When our robot backs up to a cage, the cage's drawbar has to end up exactly under the tow pin. Please design the piece that leads it there and stops it.

Datum is the pin's axis on the latch's base plate, rearward positive. The drawbar's end is round, 52 mm across and 8 thick, with a 20 mm eye for the 15.9 mm pin; behind it the bar is 36 wide. It comes from the rear, up to 50 mm off line, with its underside 6 to 25 mm above the base. Once coupled it must swing 60° each way.

A 40 mm seat surrounds the axis, and 20 mm posts stand at (±62, −14). The latch's motor hangs at (0, −52): it is 34 mm across from 11 to 43 mm above the base, and 37 mm across higher up. The cage may knock forward with up to 1 kN, which the pin should be spared. Quantity: 2,000 a year.

A round nose centres itself in a vee, so I bend one from a 4 mm S235 strip, 42 mm high, and weld it to the base. That height still catches a drawbar that comes in 25 mm up.

The wings stand 60° either side of the centre line, and their faces lie 27 mm from the pin's axis. The nose has a radius of 26, so it stops with 1 mm of play. The eye has 2 mm round the pin, so a pushing cage meets the vee first. At 1 kN straight on, each wing takes 580 N; with the bar swung 30°, one wing takes it all. Further round, the nose slides along that wing against the pin, which is then not spared: at 60° it takes about 570 N, and at 67°, where the wings' ends stop the bar, about 690 N, friction aside. It must be sized for the latter.

The wings reach 72 mm to each side. A nose up to 58 mm off line lands on their flat faces, and the coupled bar still swings about 67°. The 12 mm inside bend stays clear of where the nose touches, and the posts keep 2 mm. The bend's round back passes the motor by 1.7 mm; a sharper one would come nearer.

CAD program (CadQuery, mm):

```python
"""Eye guide."""

from math import cos, radians, sin, tan
import cadquery as cq

DECK_Z = 235
TOW_T = 8
PIN_Y = 350
PLATE_T = 4
DRAWBAR_W = 52
VEE_ANGLE, VEE_X, VEE_R, VEE_TOP, VEE_PLAY = 60, 72, 12, 285, 1

TOW_TOP = DECK_Z + TOW_T
VEE_APEX = PIN_Y - (DRAWBAR_W / 2 + VEE_PLAY) / sin(radians(VEE_ANGLE))


def make_eye_guide():
    """A vee on the base: it leads the drawbar's round nose under the pin and stops it there; its ends limit the swing to about 67 degrees each way.

    Drawn in the robot's coordinates: y points rearward, the pin's axis is at y = 350 and the base's top at z = 243.
    """
    angle = radians(VEE_ANGLE)
    end = VEE_APEX + VEE_X / tan(angle)
    outer_x, outer_end = VEE_X + PLATE_T * cos(angle), end - PLATE_T * sin(angle)
    outer_apex = VEE_APEX - PLATE_T / sin(angle)
    middle = (TOW_TOP + VEE_TOP) / 2
    return (
        cq.Workplane("XY", origin=(0, 0, TOW_TOP))
        .polyline([
            (VEE_X, end), (0, VEE_APEX), (-VEE_X, end),
            (-outer_x, outer_end), (0, outer_apex), (outer_x, outer_end),
        ])
        .close()
        .extrude(VEE_TOP - TOW_TOP)
        .edges("|Z").edges(cq.selectors.NearestToPointSelector((0, VEE_APEX, middle)))
        .fillet(VEE_R)
        .edges("|Z").edges(cq.selectors.NearestToPointSelector((0, outer_apex, middle)))
        .fillet(VEE_R + PLATE_T)
    )


result = make_eye_guide()
```
